A brick-built toy face has yellow eyes, and each needs a black centre. There is no printing or painting.

- The eye has a round recess, 12.2 mm in diameter at its floor and 3.2 mm deep, and the centre piece must finish flush with its rim.
- One stud stands in the middle of the recess, 4.82 mm in diameter and 1.7 mm high. It is the only thing that holds the piece.
- A child presses it in, and it should not fall out in play.
- 40,000 a year.

With no print, the colour has to be a piece of its own: a disc moulded in black ABS. It is 12 mm across, which leaves 0.1 mm all round in the recess, and 3.2 mm thick, so it ends flush.

Underneath is a socket 2 mm deep, a little more than the stud, so the disc seats on the recess floor and not on the stud. That leaves a 1.2 mm face. The socket grips the stud on four flats, 4.8 mm apart, and is clear between them. Four lines of contact with 0.02 mm of interference hold firmly and still go on by hand, where a full circle would be far more sensitive to size. Once in, the disc can't be taken out with the fingers: it is flush, and the gap round it is too narrow for a fingernail. But only the stud's 3 to 5 N hold it, so strong tape pressed on its face can still pull it out.

The sides have 0.6 degree draft, and the gate is under the rim, out of sight.

CAD program (CadQuery, mm):

```python
"""Pupil."""

import cadquery as cq

PLATE = 3.2
SEAM = 0.1  # the socket's four clear sides lie this much further out than its gripping flats
ROOF = 1.2
DRAFT = 0.6  # degrees
SOCKET = 4.8
SEAT = PLATE - ROOF  # the gripping depth, without draft
PUPIL_D = 12


def socket(across=SOCKET, deep=SEAT):
    """It grips on four flats, along lines, as the walls of a brick do; between them it is clear."""
    clear = (
        cq.Workplane("XY")
        .rect(across + 2 * SEAM, across + 2 * SEAM)
        .extrude(deep)
        .rotate((0, 0, 0), (0, 0, 1), 45)
    )
    return cq.Workplane("XY").rect(across, across).extrude(deep).intersect(clear)


result = cq.Workplane("XY").circle(PUPIL_D / 2).extrude(PLATE, taper=DRAFT).cut(socket())
```
